A vacuum pump is shipped evacuated, its inlet shut by a round sealing insert. We need the piece that clamps this insert to the inlet, 1,500 a year. Depths count from its face toward the pump.

- The insert's head is 48.2 mm across and ends 7.5 mm deep, where a taper narrows it to 47 mm. Behind the head is a 42 mm stem, down to 12.7 mm.
- A copper gasket, 48.15 mm across, must be centred too. It reaches 0.85 mm deep.
- The pump's flange is 70 mm across and 12.7 mm thick, with six M6 threads right through it on a 58.7 mm circle. It stops 0.3 mm from this face.
- The bolts are stainless, M6 x 30, with heads 9.5 mm across.
- The insert must be free to stand at any angle to the bolts.
- The clamp stays on during a bake at 350 °C, in air.

This is a plain ring that pulls on the back of the insert's head. Since it isn't fixed to the insert, its holes can be turned to the pump's threads.

One bore of 48.3 mm, 7.5 mm deep, centres both the insert and the gasket, and confines the copper as it spreads. A 43 mm bore behind it clears the stem by 0.5 mm all round. The shelf between them bears on the head over a width of 2 mm, up to the insert's taper, and is 5.2 mm thick.

The ring is 70 mm across and 12.7 mm thick, like the flange it meets. A 30 mm bolt then reaches 30 - 12.7 - 0.3 = 17 mm into the pump's flange and uses its whole thread. Six holes of 6.7 mm give the bolts 0.7 mm of play.

I turn and drill it from 304, which expands nearly as much as the stainless bolts, so the clamping force lasts through the bake. The rim has a groove 0.6 mm wide.

CAD program (FreeCAD, mm):

```python
"""Blank flange."""

import FreeCAD as App
import Part
from FreeCAD import Vector


class CF40:
    d = 70
    thick = 12.7
    circle = 58.7
    hole = 6.7
    recess = 48.3
    ring_bore = 43
    seat = 7.5


BOLTS, EDGE = 6, 0.3
RIM_GROOVE_W, RIM_GROOVE_DEEP = 0.6, 0.3


def barrel(d, z0, z1):
    return Part.makeCylinder(d / 2, z1 - z0, Vector(0, 0, z0))


cf = CF40

flange = barrel(cf.d, -cf.thick, 0)
flange = flange.makeChamfer(EDGE, [e for e in flange.Edges if isinstance(e.Curve, Part.Circle)])

cuts = [
    barrel(cf.recess, -cf.seat, 0),
    barrel(cf.ring_bore, -cf.thick - 1, 1),
]

bolt = barrel(cf.hole, -cf.thick - 1, 1).translated(Vector(cf.circle / 2, 0, 0))
for i in range(BOLTS):
    cuts.append(bolt.rotated(Vector(0, 0, 0), Vector(0, 0, 1), i * 360 / BOLTS))

groove_z0 = -cf.thick / 2 - RIM_GROOVE_W / 2
groove_z1 = -cf.thick / 2 + RIM_GROOVE_W / 2
groove = barrel(cf.d + 2 * RIM_GROOVE_DEEP, groove_z0, groove_z1).cut(
    barrel(cf.d - 2 * RIM_GROOVE_DEEP, groove_z0 - 1, groove_z1 + 1)
)
cuts.append(groove)

for tool in cuts:
    flange = flange.cut(tool)

result = flange.removeSplitter()
Part.show(result)
```
